- Fixed lower plate of a drone's anti-vibration camera mount. The camera's own plate sits above it on four dampers.
- Datum: the camera's vertical pan axis, x = y = 0, and this plate's upper face.
- Hangs from four M3 standoffs, 5 mm across, at (±31, ±11).
- Silicone dampers at (±28, ±26) snap into 6.5 mm holes in a 1.5 mm panel.
- The camera's 33 mm round housing passes down through the middle and sways on the dampers. Three screw heads stand out 1.6 mm from its side at this plate's height.
- A 12 mm thumb screw head turns 5 mm above the face, from y = 28.75 outward at x = 0, and dips 1 mm below the face. Fingers need to reach it.
- Load: 27 N downward through the dampers in a 10 g landing.
- Light rain. 300 pieces a year.

The dampers fix the thickness at 1.5 mm. At that gauge phenolic laminate weighs about half as much as aluminium and needs no coating, and the plate is flat, so it is drilled and routed from sheet.

A 42 mm bore leaves 4.5 mm round the 33 mm housing for its sway, and 2.9 mm at its screw heads. Outside, the plate measures 69 x 65 mm, which keeps 3.25 mm of material beyond each damper hole. Between the dampers the edges draw in to y = ±26. That clears the thumb screw's head by 2.75 mm and leaves room for fingers, with 5 mm of ring still beside the bore.

Each damper presses with 6.75 N about 15 mm from its standoff. Across the 13.4 mm of plate beside the standoff's hole that is 101 N mm / 5.0 mm³, or 20 MPa, low for this laminate.

CAD program (CadQuery, mm):

```python
"""Mount ring. Here z = 0 is the lower face; the upper face, the datum, lies at z = 1.5."""

import cadquery as cq

PLATE = 1.5
M3_CLEAR = 3.2
RING_BORE = 42
DAMPER_HOLE = 6.5
DAMPERS = [(x, y) for y in (-26, 26) for x in (-28, 28)]
STANDOFFS = [(x, y) for y in (-11, 11) for x in (-31, 31)]


def both_flanks(points):
    """Points of the +y side, then their mirror images in reverse, so that an outline closes."""
    return [*points, *[(px, -py) for px, py in reversed(points)]]


x, y = DAMPERS[-1]
ring = (
    cq.Workplane("XY")
    .polyline(both_flanks([(-x - 6.5, y + 6.5), (2.5 - x, y + 6.5), (9.5 - x, y), (x - 9.5, y), (x - 2.5, y + 6.5), (x + 6.5, y + 6.5)]))
    .close()
    .extrude(PLATE)
)
for corner_x, radius in [(x + 6.5, 6), (x - 2.5, 5), (x - 9.5, 8)]:
    ring = ring.edges("|Z").filter(lambda e: abs(abs(e.Center().x) - corner_x) < 0.01).fillet(radius)

ring = (
    ring.faces(">Z").workplane(origin=(0, 0, 0))
    .hole(RING_BORE)
    .pushPoints(DAMPERS).hole(DAMPER_HOLE)
    .pushPoints(STANDOFFS).hole(M3_CLEAR)
)

result = ring
```
